Balls of 5 mm are fed into a swivel's race through a side hole, which then has to be closed. Radii are from the swivel's axis.

- The balls run on a 31.9 mm radius; their groove in the outer ring reaches 34.47 mm. The closed hole must not touch passing balls, nor leave a pocket that they drop into.
- The ring's outside lies at 35.98 mm, and its filling hole is 5.2 mm wide. The hole may stand a few tenths off line.
- The housing round it has an M8 thread from the ring out to 45.3 mm, where its surface lies.
- It must come out again with a hand key, and not stand proud.
- Grease inside, rain outside.
- 400 a year, one in each monitor.

Depth is what matters: the tip must end just outside the groove. I let the plug seat by a shoulder on the ring itself, so the housing's tolerances drop out. From 35.98 mm to the groove at 34.47 mm is 1.51 mm; a pin 1.46 mm long stops 0.05 mm short of the groove.

The pin is 4.5 mm across in the 5.2 mm hole, so it enters even when the hole is 0.35 mm off line, yet the gap round it is far too small for a 5 mm ball.

Above the shoulder is 9 mm of M8 thread, which ends about 0.3 mm under the housing's surface. A 4 mm hexagon socket, 3.5 mm deep, takes the key; it is run in to only 2 N m, since its shoulder bears on the race ring: that already presses with over 1 kN, and more could push the race out of round. Removable thread locker keeps it from working loose, and seals the thread against grease and rain. The plug is turned from 304, which stands the rain, and the socket is broached.

The part in FreeCAD (millimetres):

```python
"""Idle plug."""

import math
import FreeCAD as App
import Part
from FreeCAD import Vector

BALL = 5
RACE_R, RACE_PLAY = 2.7, 0.02  # a race is two arcs that meet the ball at 45 degrees
RACE_SHIFT = (RACE_R - BALL / 2 - RACE_PLAY) * math.sqrt(0.5)  # of each arc's centre from the ball's, both ways
RACE_DEEP = math.sqrt(RACE_R ** 2 - RACE_SHIFT ** 2) - RACE_SHIFT
LAND_GAP = 0.2  # a side, between a land and its race ring
SLIP = 0.04  # play of the race ring in its housing, on the diameter
PLUG_D = 8
PLUG_UNDER = 0.05
PLUG_PIN = 4.5  # enters the ring's 5.2 mm filling hole, even when that stands 0.35 off line
BALL_PLUG_L, PLUG_KEY, PLUG_SOCKET = 9, 4, 3.5  # thread and hexagon socket
ELEVATION_RACE = 64
IDLE_RING = 72


def half_section(points):
    corners = [Vector(x, 0, z) for x, z in points]
    return Part.Face(Part.makePolygon(corners + corners[:1]))


def ball_circle(bore):
    return bore / 2 - LAND_GAP / 2


def on_axis(points):
    """An outline closed along the axis."""
    return [(0, points[0][1]), *points, (0, points[-1][1])]


def plug_outline(ring):
    """The shoulder lies on z = 0, and is run in to 2 N m; the pin closes the hole in an elevation race ring of that diameter."""
    r, pin = PLUG_D / 2, (ring - SLIP) / 2 - ball_circle(ELEVATION_RACE) - RACE_DEEP - PLUG_UNDER
    return [(PLUG_PIN / 2 - 0.3, -pin), (PLUG_PIN / 2, 0.3 - pin), (PLUG_PIN / 2, 0), (r - 0.8, 0), (r, 0.8), (r, BALL_PLUG_L - 0.6), (r - 0.6, BALL_PLUG_L)]


def hexagon(across, z=0):
    r = across / 2 / math.cos(math.pi / 6)
    corners = [Vector(r * math.cos(i * math.pi / 3), r * math.sin(i * math.pi / 3), z) for i in range(6)]
    return Part.Face(Part.makePolygon(corners + corners[:1]))


ring = IDLE_RING

plug = half_section(on_axis(plug_outline(ring))).revolve(Vector(0, 0, 0), Vector(0, 0, 1), 360)
plug = plug.cut(Part.makeCylinder(PLUG_KEY / 2 - 0.05, PLUG_SOCKET + 1, Vector(0, 0, BALL_PLUG_L - PLUG_SOCKET - 1)))
plug = plug.cut(hexagon(PLUG_KEY, BALL_PLUG_L).extrude(Vector(0, 0, -PLUG_SOCKET)))

result = plug.removeSplitter()
Part.show(result)
```
